A single-acting lift cylinder in a pallet truck needs a part at its upper end that guides the 30 mm ram and keeps dirt out. Measured from the deck's top, the barrel, 66 mm outside and 40 mm in the bore, ends at 24 mm, the piston rises to 4 mm, and the crossbeam above comes down to 60 mm, where a finger gap of 25 mm must remain. The piston and its seal have to come out through the barrel's mouth once this part is off; the room above the piston is vented, so there is no oil pressure, but the ram slides 120 mm at up to 40 mm/s and presses sideways with about 0.4 kN. The yearly need is 200, for dusty indoor work.

With no pressure to hold, the gland needs only a bush, a wiper and a way to come off. An M48 x 1.5 thread leaves a mouth of about 46 mm, so the 40 mm piston passes with its seal. The lower end stops at 10 mm, 6 mm above the piston's highest point. The 56 mm head ends at 35 mm, exactly the finger gap below the beam.

A 30 x 34 x 15 composite bush goes in from below and sees 400 / (30 x 15) = 0.9 MPa. A 30 x 38 x 5 wiper goes in from above. The 4 mm land between them, bored 30.5 mm, stops both and stands clear of the ram.

Two 5 mm holes in the rim take a hook spanner. The part is turned from C45 bar in two set-ups and blackened.

The part in CadQuery (millimetres):

```python
"""Gland. Screwed in, M48 x 1.5; it holds the ram's bush and wiper."""

import cadquery as cq

DECK_TOP = 425
HEEL_TOP = 505
BEAM_T = 20
BEAM_Z = HEEL_TOP - BEAM_T
FINGER_GAP = 25  # is left wherever the head beam passes or closes on something, ISO 13854
GUIDE_TOP = BEAM_Z - FINGER_GAP
RAM_D = 30
GLAND_D, GLAND_THREAD, GLAND_LOW, GLAND_Z, GLAND_TOP, GLAND_BUSH = 56, 48, 10, 24, GUIDE_TOP - DECK_TOP, (34, 15)
GLAND_KEY_Z = (GLAND_Z + GLAND_TOP) / 2
LEAD_IN = 0.5


def stepped(start, *steps):
    """A turned piece: from start, each step is (diameter, where it ends)."""
    piece = cq.Workplane("XY")
    for diameter, end in steps:
        piece = piece.union(cq.Workplane("XY", origin=(0, 0, start)).circle(diameter / 2).extrude(end - start))
        start = end
    return piece


def blind(diameter, depth):
    """What a drill takes out under z = 0."""
    return (
        cq.Workplane("XZ")
        .polyline([(0, 0), (diameter / 2, 0), (diameter / 2, -depth), (0, -depth - 0.3 * diameter)])
        .close()
        .revolve(360, (0, 0), (0, 1))
    )


seat, long = GLAND_BUSH
gland = (
    stepped(GLAND_LOW, (GLAND_THREAD, GLAND_Z - 3), (GLAND_THREAD - 2.4, GLAND_Z), (GLAND_D, GLAND_TOP))
    .faces("<Z or >Z")
    .edges()
    .chamfer(1)
)
gland = (
    gland.cut(stepped(GLAND_LOW, (seat, GLAND_LOW + long + 1), (RAM_D + 0.5, GLAND_TOP - 5), (RAM_D + 8, GLAND_TOP)))
    .faces("<Z")
    .edges(cq.selectors.RadiusNthSelector(0))
    .chamfer(LEAD_IN)
)
key = blind(5, 4).rotate((0, 0, 0), (0, 1, 0), 90).translate((GLAND_D / 2, 0, GLAND_KEY_Z))
gland = gland.cut(key).cut(key.mirror("YZ"))  # for a hook spanner

result = gland
```
